- Drives the second wheel of a servo's gear train, and runs loose on a fixed, hardened 2 mm pin.
- Datum: top of the bush that it runs on.
- Carries a brass wheel 1.0 mm thick, from 0.05 mm up, with a plain 3.62 mm bore. The two turn as one.
- Drives 48 teeth, module 0.3, 20°, shift −0.35, centres 9.0 mm, from 1.5 to 3.0 mm up.
- A slower gear on the same pin rests above, its end face at 3.5 mm.
- Load 0.05 N m at stall, 5,000 rpm, greased.
- We can't grind a 2 mm bore.
- 10,000 a year.

The tooth force is 0.05 N m / 1.8 mm, about 28 N, on 12 small teeth that turn fast. I make it in 16MnCr5: turned, reamed, hobbed and case-hardened.

A +0.35 shift avoids undercut and gives a 3.06 mm root circle, so about 0.5 mm of wall stays round the 2.02 mm bore. The bore is reamed rather than ground. Hardening warps it and pressing on the wheel closes it, so I plug it against the carbon to keep it soft, and ream it again to 2.02 mm with a carbide reamer once the wheel is on.

Over the first 1.0 mm the teeth are turned down to 3.7 mm. These stubs are 0.08 mm larger across than the brass bore, so each bites 0.04 mm into it. They carry the torque, so no key is needed. A small bevel on their tips leads them in.

The other end is a plain collar, 3.0 mm across and 0.3 mm long. The slower gear above runs on this smooth ring and not on tooth ends. The whole is 3.4 mm long, just under the space between bush and upper gear.

The model, in CadQuery:

```python
"""Pinion A; z = 0 is its lower end, 0.05 mm above the top of the bush."""

import math
import cadquery as cq

LEAD_IN = 0.3
PINION_A = (0.3, 12, 0.35, 0.02)
PRESSURE_ANGLE = 20
PIN_BORE = 2.02
WHEEL_A_T = 1.0
PINION_A_L = 3.4
STUB_A_D = 3.7
THRUST_D, THRUST_L = 3.0, 0.3  # the plain end, on which the slower gear above runs
EDGE_BREAK = 0.1


def tip_d(gear):
    module, teeth, shift, _ = gear
    return module * (teeth + 2 + 2 * shift)


def root_d(gear):
    module, teeth, shift, _ = gear
    return module * (teeth - 2.5 + 2 * shift)


def flank(gear, top_d):
    """One involute flank from the root up to top_d, as (radius, half the tooth's angle)."""
    module, teeth, shift, thinned = gear
    alpha = math.radians(PRESSURE_ANGLE)
    base_r, root_r = module * teeth / 2 * math.cos(alpha), root_d(gear) / 2
    at_pitch = (math.pi / 2 + 2 * shift * math.tan(alpha) - thinned / module) / teeth
    points = []
    for share in (0, 0.25, 0.6, 1):
        r = root_r + share * (top_d / 2 - root_r)
        roll = math.acos(min(base_r / r, 1))
        points.append((r, at_pitch + math.tan(alpha) - alpha - math.tan(roll) + roll))
    return points


def toothed(gear):
    """The outline of a spur gear, with a tooth on +x."""
    side, step = flank(gear, tip_d(gear)), 2 * math.pi / gear[1]
    polar = lambda r, a: (r * math.cos(a), r * math.sin(a))
    outline = cq.Workplane("XY")
    for a in (k * step for k in range(gear[1])):
        rising = [polar(r, a - half) for r, half in side]
        falling = [polar(r, a + half) for r, half in reversed(side)]
        outline = (
            outline.spline(rising)
            .threePointArc(polar(side[-1][0], a), falling[0])
            .spline(falling)
            .threePointArc(polar(side[0][0], a + step / 2), polar(side[0][0], a + step - side[0][1]))
        )
    return outline.close()


def pinion(gear, length, bore, stub_d, stub_l, plain_l):
    """A bored pinion; from z = 0 its teeth are turned down to the stubs that key it in its wheel."""
    turned_off = (
        cq.Workplane("XZ")
        .polyline([
            (stub_d / 2 - EDGE_BREAK, 0),
            (tip_d(gear), 0),
            (tip_d(gear), stub_l),
            (stub_d / 2, stub_l),
            (stub_d / 2, EDGE_BREAK),
        ])
        .close()
        .revolve(360, (0, 0, 0), (0, 1, 0))
    )
    return (
        toothed(gear)
        .extrude(length - plain_l)
        .union(cq.Workplane("XY").circle(THRUST_D / 2).extrude(length))
        .cut(turned_off)
        .cut(cq.Workplane("XY").circle(bore / 2).extrude(length))
        .edges("%CIRCLE")
        .edges(cq.selectors.RadiusNthSelector(0))
        .chamfer(LEAD_IN)
    )


result = pinion(PINION_A, PINION_A_L, PIN_BORE, STUB_A_D, WHEEL_A_T, THRUST_L)
```
